A 30 kg camera head turns on top of a robot's mast, and this fixed part holds its bearings and keeps water out. Its datum is the mast housing's upper face: 170 mm across, with a 130 mm bore and six M4 threads on a 160 mm circle. The head's 25 mm spindle runs in two 6205 bearings (25 × 52 × 15), which reach from 14 below the datum to 1 above, and from 47 to 32 below. A 32 × 52 × 7 lip seal ends 10 above. The head's centre of mass lies 200 above the datum, and shocks reach 2 g sideways. The joint stands in rain, spray and smoke, and 60 are built a year.

Both bearing seats lie in one piece, so that they stay in line. The carrier is turned from a single bar of 304, which can stand in the spray without paint and is polished outside.

A shock of 590 N acts 207 mm above the upper bearing's middle, and the bearings are 33 mm apart: 590 × 240 / 33 = 4.3 kN, against a static rating of 7.8. Between the seats the bore narrows to 46 mm, which leaves a 3 mm shoulder for each outer ring. The upper seat runs on to the top at the same diameter, so the seal presses in behind its bearing.

The barrel is 70 mm across, 9 mm of wall round the bearings. A 129.9 mm step, 5 mm high, centres it in the housing. The 10 mm flange matches the housing's 170 mm rim and takes the six M4 screws. It is bedded on the rim in liquid gasket, since the step has 0.1 mm of play and stops no water.

The model, in CadQuery:

```python
"""Pan carrier. z = 0 is the floor under the robot; the brief's datum, the housing's upper face, lies at z = 995."""

import cadquery as cq

CLEAR = {3: 3.4, 4: 4.5, 5: 5.5, 6: 6.6, 8: 9, 10: 11, 12: 13.5, 16: 17.5}
TIGHT = 0.02
PAN_BORE = 130
PAN_BODY_TOP = 995
PAN_RING = 170
PAN_RING_PCD = 160
PAN_BEARING = (25, 52, 15)
PAN_BEARINGS_Z = (948, 981)

(low, high), (_, d, width) = PAN_BEARINGS_Z, PAN_BEARING
edge = 0.5
top = PAN_BODY_TOP + 10
hub = 70 / 2
spigot = (PAN_BORE - 0.1) / 2
ring = PAN_RING / 2
seat = (d - TIGHT) / 2
bore = 46 / 2

# Half section of the turned piece, with its outer corners chamfered
profile = [
    (hub - edge, low),
    (hub, low + edge),
    (hub, PAN_BODY_TOP - 5),
    (spigot - edge, PAN_BODY_TOP - 5),
    (spigot, PAN_BODY_TOP - 5 + edge),
    (spigot, PAN_BODY_TOP),
    (ring - edge, PAN_BODY_TOP),
    (ring, PAN_BODY_TOP + edge),
    (ring, top - edge),
    (ring - edge, top),
    (seat + edge, top),
    (seat, top - edge),
    (seat, high),
    (bore + edge, high),
    (bore, high - edge),
    (bore, low + width + edge),
    (bore + edge, low + width),
    (seat, low + width),
    (seat, low + edge),
    (seat + edge, low),
]

carrier = (
    cq.Workplane("XZ")
    .polyline(profile)
    .close()
    .revolve(360, (0, 0), (0, 1))
    .copyWorkplane(cq.Workplane("XY", origin=(0, 0, top)))
    .polarArray(PAN_RING_PCD / 2, 0, 360, 6)
    .hole(CLEAR[4], 10)
)

result = carrier
```
